This piece closes the front of a five-figure turn counter and frames the figures. Datum is the drum axle at the middle of the counter's width; forward and up are positive.

The counter's back and two sides exist, 80 mm over the sides. The sides' edges run along the bottom at −17.4, up the front at +24, along a slope 21 mm from the axle that faces 30° upward, and back along the top at +38.7. An iron ledge at +39.6 overhangs the rear of the top. The iron behind the counter stands at −31.9 and steps forward under the bottom at −18.4. Two M3 nuts sit in the bottom lip, 23.4 mm behind the axle, at −18.55 and +22.85 across the width.

Figures are 5 mm wide, 10.4 mm apart round the drum and 13.8 mm apart across, the middle one at +2.95. A clear pane, 67 × 15 mm, is glued behind. Handling loads only, indoors. 5,000 a year.

One strip of sheet wrapped round the sides does the job, since they already close the ends. Between the sides' top edge and the ledge there is 0.9 mm. DC01 sheet of 0.8 mm fits with 0.1 mm to spare, and the ledge then keeps the top edge down. Only the bottom needs screws, through two 3.4 mm holes.

The strip is blanked flat, with all its holes, and bent three times with 2 mm inside radii: at the bottom front, and above and below the slope.

Five apertures, 6 mm wide and 10 mm high, lie in the slope at 13.8 mm pitch. The width shows the 5 mm figure with a small margin, and the height is just under one figure's spacing, so a single figure shows. The 7.8 mm bars between them give the pane a gluing surface.

The model, in FreeCAD:

```python
"""Counter cover, in the whole machine's coordinates: x across from the counter's middle, y forward, z up.
The drum axle, the brief's datum, is at y = 39.9, z = 100.4; the gear sizes serve only to place it."""

from math import cos, radians, sin
import FreeCAD as App
import Part
from FreeCAD import Vector


def polar(r, angle, at=(0, 0)):
    return at[0] + r * cos(radians(angle)), at[1] + r * sin(radians(angle))


MODULE = 1
PINION_Z, WHEEL_Z, CRANK_Z, TAKEOFF_Z = 19, 38, 76, 48
COUNTER_Z = 60  # one count for each turn of the spindle
TO_LAY, TO_CRANK, TO_AXLE = 212, 282, 0
SPINDLE = (0, 162)
LAY = polar(MODULE * (PINION_Z + WHEEL_Z) / 2, TO_LAY, SPINDLE)
CRANK = polar(MODULE * (PINION_Z + CRANK_Z) / 2, TO_CRANK, LAY)
SWELL = 0.2  # room for the nylon counter gear in damp air
AXLE = polar(MODULE * (TAKEOFF_Z + COUNTER_Z) / 2 + SWELL, TO_AXLE, CRANK)
SEAT, SEAT_LOW, LEDGE = 8, 82, 140  # milled seat of the counter
M3_CLEAR = 3.4
DRUMS = 5
WINDOW_AT = 30
CASE = 40
COVER_T = 0.8
CASE_LOW = SEAT_LOW + 1
CASE_TOP = LEDGE - COVER_T - 0.1
CASE_FRONT = AXLE[0] + 24
SLOPE = 21
CASE_R = 2
CLIP_T = 0.6
BUSH_L = 3
BUSH_T = 0.75
END_PLAY = 0.1  # at each end of a pinion, and of the one bush that locates the axle
STACK_END = CASE + BUSH_T - BUSH_L - END_PLAY - CLIP_T
DRUM_PITCH = 13.8
BAND = (4.8, 9.8)
DRUM_X = [STACK_END - (DRUMS - i) * DRUM_PITCH for i in range(DRUMS)]
WINDOW = (6, 10)
WINDOW_X = [x + sum(BAND) / 2 for x in DRUM_X]
SIDE_ROOM = 0.7
FIN_T = 1.4
CARRY_X = [x - DRUM_PITCH + BAND[1] + SIDE_ROOM for x in DRUM_X]
CARRY_W, CARRY_L = DRUM_X[0] + BAND[0] - SIDE_ROOM - CARRY_X[0], DRUM_PITCH - FIN_T - 2 * END_PLAY
LEAF_X = [x + (CARRY_W + CARRY_L) / 2 for x in CARRY_X]
LIP_SCREWS = [(x + DRUM_PITCH / 2, 16.5) for x in (LEAF_X[0], LEAF_X[-2])]


def case_corners(out=0):
    """The three front corners of the counter's case, moved outward by out."""
    a, top, front = radians(WINDOW_AT), CASE_TOP + out, CASE_FRONT + out
    knee = AXLE[1] + (SLOPE + out - (front - AXLE[0]) * cos(a)) / sin(a)
    brow = AXLE[0] + (SLOPE + out - (top - AXLE[1]) * sin(a)) / cos(a)
    return [(front, CASE_LOW - out), (front, knee), (brow, top)]


inner, outer = case_corners(), case_corners(COVER_T)
section = [
    (SEAT + 1, inner[0][1]), *inner, (SEAT + 1, inner[-1][1]),
    (SEAT + 1, outer[-1][1]), *reversed(outer), (SEAT + 1, outer[0][1]),
]
points = [Vector(-CASE, y, z) for y, z in section]
cover = Part.Face(Part.makePolygon(points + points[:1])).extrude(Vector(2 * CASE, 0, 0))

# the inside of the bends first, as the sheet is thinner than its bends
for corners, radius in ((inner, CASE_R), (outer, CASE_R + COVER_T)):
    bends = [e for e in cover.Edges
             if any(e.CenterOfMass.distanceToPoint(Vector(0, y, z)) < 0.01 for y, z in corners)]
    cover = cover.makeFillet(radius, bends)

window = Part.makeBox(*WINDOW, 3 * COVER_T, Vector(-WINDOW[0] / 2, -WINDOW[1] / 2, -COVER_T))
window = window.makeFillet(1, [e for e in window.Edges if abs(e.CenterOfMass.z - COVER_T / 2) < 0.01])
tilt = App.Rotation(Vector(1, 0, 0), WINDOW_AT - 90)
for x in WINDOW_X:
    place = App.Placement(Vector(x, *polar(SLOPE, WINDOW_AT, AXLE)), tilt)
    cover = cover.cut(window.transformed(place.toMatrix()))

for x, y in LIP_SCREWS:
    cover = cover.cut(Part.makeCylinder(M3_CLEAR / 2, 3, Vector(x, y, CASE_LOW - 1.5)))

result = cover
Part.show(result)
```
